When the oil supply to a hydraulic fan motor stops, the fan coasts and the motor pumps. A check valve then lets return oil back to the inlet. This part is the seat on which the valve's ball shuts.

- It fits an aluminium body, in a 14 mm bore that runs 9 mm from a shoulder to the ball's chamber. Past the shoulder the passage is 12 mm.
- The ball is hardened steel, 14 mm across, on the same axis.
- Coasting sends up to 44 l/min through the seat towards the ball, with only about 1 bar to drive it.
- In normal running, 180 bar holds the ball shut, with peaks of 250 bar. Expect 200,000 pressure cycles.
- The seat must stay put in mineral oil from -20 to +90 °C, yet be renewable with hand tools.
- 4,000 are needed a year.

A steel ball closing on bare aluminium would dent it: at 250 bar it presses with 95 mm² x 25 MPa = 2.4 kN on a thin line. The seat is therefore a separate ring of 42CrMo4, turned, hardened and ground.

- **Bore 11 mm.** 44 l/min through 95 mm² flows at 7.7 m/s. A 9 mm bore would raise the speed by half and the pressure loss to more than double. The bore's plain edge is the sealing line.
- **Outside 14.04 mm.** The 0.04 mm press fit loses about 0.01 mm at 90 °C, because aluminium grows more than steel, so the ring stays tight. Inlet pressure also pushes it onto the shoulder.
- **Length 9 mm.** This fills the bore and brings the seating edge level with the chamber.
- **Chamfer 0.25 mm** on the end that enters first, to start the ring squarely.
- **Removal.** The ring reaches 0.5 mm inside the 12 mm passage all round, which gives an inside puller an edge to grip.

The model, in FreeCAD:

```python
"""Check seat. Pressed against a shoulder, on which the inlet's pressure holds it. The ball shuts on the bore's edge."""

import FreeCAD as App
import Part
from FreeCAD import Vector

BALL_SEAT_D = 11
CHECK_SEAT_D, CHECK_SEAT_L, CHECK_SEAT_TIGHT, CHECK_SEAT_CHAMFER = 14, 9, 0.04, 0.25


def tube(inner, outer, length):
    return Part.makeCylinder(outer / 2, length).cut(Part.makeCylinder(inner / 2, length))


seat = tube(BALL_SEAT_D, CHECK_SEAT_D + CHECK_SEAT_TIGHT, CHECK_SEAT_L)
bottom_outer = [
    e
    for e in seat.Edges
    if isinstance(e.Curve, Part.Circle)
    and e.Curve.Radius > CHECK_SEAT_D / 2
    and abs(e.Curve.Center.z) < 1e-6
]
seat = seat.makeChamfer(CHECK_SEAT_CHAMFER, bottom_outer)

result = seat
Part.show(result)
```
